This is the straight member of a swing arm that carries an operator's console.

- The arm's two swivel axes are vertical and 740 mm apart. An elbow on each has a socket facing the other: 40.4 mm wide, 60.4 mm high, corner radius 8 mm, 44 mm deep, its floor 68 mm from the axis.
- M8 screws enter at 80 and 100 mm from each axis, from below at the base end and from above at the console end. They pull on a loose threaded bar 22 mm wide and 10 mm high inside the member.
- Load: 177 N at the console's axis. Bending of the member stays below 2 mm.
- Three leads of 4, 5 and 6 mm run through it, out of sight.
- Indoor use, wiped with mild cleaner; 30 a year.

The sockets ask for a 40 × 60 mm section, and the leads ask for a hollow one. Box section in 6063-T6 with a 4 mm wall gives both, sawn to the 604 mm between the socket floors and powder coated.

With the 60 mm side upright, the second moment is about 310,000 mm⁴. At the base socket's mouth the lever is 628 mm, so the moment is 111 N m and the stress about 11 MPa. The free length bends 177 × 628³ / (3 × 69,000 × 310,000) = 0.7 mm.

Inside, 32 × 52 mm is left, enough for the threaded bar and the leads. Each end has two 9 mm holes, 12 and 32 mm from the cut, through one wall only. They are in the bottom wall at the base and in the top wall at the console, where the screws come from above. A jig drills both ends.

The model, in CadQuery:

```python
"""Arm tube. x runs from its cut end at the base, 68 mm from the base's swivel axis, toward the console;
z points up from the middle of the section."""

import cadquery as cq

ARM_REACH = 740
ELBOW_L = 112
TUBE = (40, 60)
TUBE_R = 8
TUBE_WALL = 4
SOCKET = 44
TUBE_SCREWS = (80, 100)

TUBE_START = ELBOW_L - SOCKET
TUBE_L = ARM_REACH - 2 * TUBE_START

bore = (
    cq.Workplane("YZ")
    .rect(TUBE[0] - 2 * TUBE_WALL, TUBE[1] - 2 * TUBE_WALL)
    .extrude(TUBE_L)
    .edges("|X")
    .fillet(TUBE_R - TUBE_WALL)
)
tube = cq.Workplane("YZ").rect(*TUBE).extrude(TUBE_L).edges("|X").fillet(TUBE_R).cut(bore)

for end in (-1, 1):
    holes = (
        cq.Workplane("XY", origin=(0, 0, end * TUBE[1] / 2))
        .pushPoints([(TUBE_L / 2 + end * (ARM_REACH / 2 - x), 0) for x in TUBE_SCREWS])
        .circle(9 / 2)
        .extrude(-end * (TUBE_WALL + 1))
    )
    tube = tube.cut(holes)

result = tube
```
